Design the duct round a thruster's propeller. It speeds up the inflow ahead and bears up to 90 N of forward thrust itself.

Datum is the plane through the centres of four strut tips, with aft positive. The tips sit 67 mm from the axis, 90 degrees apart. Each strut is 7 mm across, cut square, tapped M4 by 11 mm deep, and leans 35 degrees aft of radial as it runs outward. The propeller is 119.6 mm across, and its blade tips sweep from 12 to 28 mm aft. It turns both ways at up to 2,600 r/min.

The duct lives in seawater for years, takes knocks from the vehicle's handling, and may be at most 175 mm across. Keep it light: the whole thruster may weigh 3 kg. Yearly need: 350.

Tip clearance governs. I set the throat at 121 mm, 0.7 mm clear of the blades at its narrowest, so the material must hardly swell in water. Acetal does that, does not corrode, and keeps the duct to about 0.27 kg.

The section is a foil, near 13 mm at its thickest. Moulded, that would sink and spoil the throat, so I turn it from tube.

The bell mouth is a cone at 35 degrees to the axis. That makes its face square to the struts, which butt on it. A 22 mm radius leads from the cone into the throat, and behind the blades the bore opens gently to 122.4 mm.

Each strut's screw sits in a 9 mm counterbore in line with the strut, with 6 mm of acetal under its head. The outside comes to 155 mm at the inlet and narrows to 127 mm. The rear edge is thin, 2.3 mm, and is the place that a knock will mark.

CAD program (CadQuery, mm):

```python
"""Nozzle. Z runs forward along the axis; the brief's datum, through the centres of the strut tips, lies at z = -21.9."""

import math
import cadquery as cq

SLIP = 0.05
STRUTS = 4
RAKE = 35
STRUT_L = 42
BOSS_R = 32.6
BOSS_Z = 2.2
INLET_Z, OUTLET_Z, THROAT_D, OUTLET_D, NOZZLE_D = -14.5, -71, 121, 127, 155
NOZZLE_CREST, NOZZLE_WAIST_Z, LIP_R = (147, -36, 150), -64, 3
DIFFUSER_Z, DIFFUSER_D, BELL_R = -52, 122.4, 22
NOZZLE_SCREW, NOZZLE_GRIP, NOZZLE_CBORE = (4, 12), 6, 9
CLEARANCE = {2: 2.2, 2.5: 2.7, 3: 3.4, 4: 4.5}


def half_section(*corners):
    """The sketch of a turned shape, from corners (diameter, z) or (diameter, z, radius)."""
    outline = cq.Wire.makePolygon([cq.Vector(c[0] / 2, c[1], 0) for c in corners], close=True)
    section = cq.Sketch().face(outline)
    for d, z, radius in (c for c in corners if len(c) == 3):
        section = section.reset().vertices(cq.selectors.NearestToPointSelector((d / 2, z, 0))).fillet(radius)
    return section.reset()


STRUT_PLACES = [
    cq.Location((0, 0, 0), (0, 0, 1), k * 360 / STRUTS)
    * cq.Location((BOSS_R, 0, BOSS_Z))
    * cq.Location((0, 0, 0), (0, 1, 0), 90 + RAKE)
    for k in range(STRUTS)
]


def nozzle_section():
    """The bell mouth is square to the struts, which butt on it."""
    seat_x, _, seat_z = (STRUT_PLACES[0] * cq.Location((0, 0, STRUT_L + SLIP))).toTuple()[0]
    slope = math.tan(math.radians(RAKE))
    return half_section(
        (DIFFUSER_D, OUTLET_Z, 1), (OUTLET_D, OUTLET_Z, 1), (OUTLET_D, NOZZLE_WAIST_Z, 8), NOZZLE_CREST, (NOZZLE_D, INLET_Z, LIP_R),
        (2 * (seat_x + (INLET_Z - seat_z) * slope), INLET_Z, LIP_R), (THROAT_D, seat_z - (seat_x - THROAT_D / 2) / slope, BELL_R), (THROAT_D, DIFFUSER_Z, 100))


nozzle = cq.Workplane("XZ").placeSketch(nozzle_section()).revolve(360, (0, 0, 0), (0, 1, 0))

screw_hole = (
    cq.Workplane("XY")
    .circle(NOZZLE_CBORE / 2)
    .extrude(2 * NOZZLE_GRIP)
    .union(cq.Workplane("XY").circle(CLEARANCE[NOZZLE_SCREW[0]] / 2).extrude(-2 * NOZZLE_GRIP))
)
for place in STRUT_PLACES:
    seat = place * cq.Location((0, 0, STRUT_L + NOZZLE_GRIP))
    nozzle = nozzle.cut(cq.Workplane(obj=screw_hole.val().moved(seat)))

result = nozzle
```
